- Gives the black roof of a toy drone its coloured surface, and covers the rear of a 6 x 1.4 mm moulding pocket centred at (0, -60.8).
- Datum: centreline x = 0, nose toward -y, roof surface z = 0.
- The flat roof ends on each side at x = 22.9 (y = -61), 24.8 (y = -34), 18 (y = -20 to 15), 26.8 (y = 30) and 27.2 (y = 46).
- Front neighbour: a lens with its back edge at y = -61, standing 0.2 mm above the roof.
- Rear neighbour: a second lens, from y = 46.25.
- A raised trim lies on the centreline: 8 mm wide from y = -34.5 to 26, widening to 20.8 at y = 37.4 and on to y = 46. Ahead of y = -6 it is the power key, which bends down into a slot 8.5 mm wide in the roof.
- No load but fingers; dry outdoor use.
- 100,000 a year.

The piece only has to carry colour and resist fingers, so a moulded plate would be wasted mass. Self-adhesive polycarbonate film, 0.125 mm thick, is die cut and pressed on. It lies 0.075 mm below the face of the front lens, so that lens shields its leading edge.

The outline follows the roof but stays 1 to 2 mm inside its edges, which keeps the film off the rounded shoulders. The outer corners have a 0.8 mm radius, since sharp ones peel first.

The front edge at y = -60.6 covers the rear of the moulding pocket and stops 0.4 mm short of the lens. The opening for the trim is 0.25 mm larger all round. This gap, not the outline, limits the placing: film laid further off would lie under the trim or in the way of the power key, so a jig guides the hand. The opening runs out through the rear edge, so no thin strip of film is left behind the trim to tear. The panel becomes a fork, joined at the nose. The cut alone would leave a sharp corner on each side of the trim, at x = 10.65 on the rear edge, so both have the 0.8 mm radius too.

CAD program (OpenSCAD, mm):

```openscad
// Top panel.

$fn = 96;

PANEL = [[21.7, -60.6], [23.8, -36], [16.3, -20.4], [16.3, 16.2], [25.8, 31.8], [26, 46]];
PANEL_T = 0.125;
PANEL_R = 0.8;
TRIM = [[4, -34.5], [4, 26], [10.4, 37.4], [10.4, 48]];  // runs out past the panel's rear edge
TRIM_R = 0.8;
TRIM_GAP = 0.25;

// The points, and their mirror images on the -x side.
function both(points) = concat(
    points,
    [for (i = [len(points) - 1 : -1 : 0]) [-points[i][0], points[i][1]]]
);

module round_outer(r) {
    offset(r = r) offset(delta = -r) children();
}

module round_inner(r) {
    offset(r = -r) offset(delta = r) children();
}

module trim_outline(grow = 0) {
    round_outer(TRIM_R + grow)
        round_inner(TRIM_R + grow)
            offset(delta = grow)
                polygon(both(TRIM));
}

module panel_blank() {
    // Rounded corners all round, and on each side of the trim's rear end
    round_outer(PANEL_R)
        difference() {
            round_inner(PANEL_R) polygon(both(PANEL));
            trim_outline(TRIM_GAP);
        }
}

linear_extrude(height = PANEL_T) panel_blank();
```
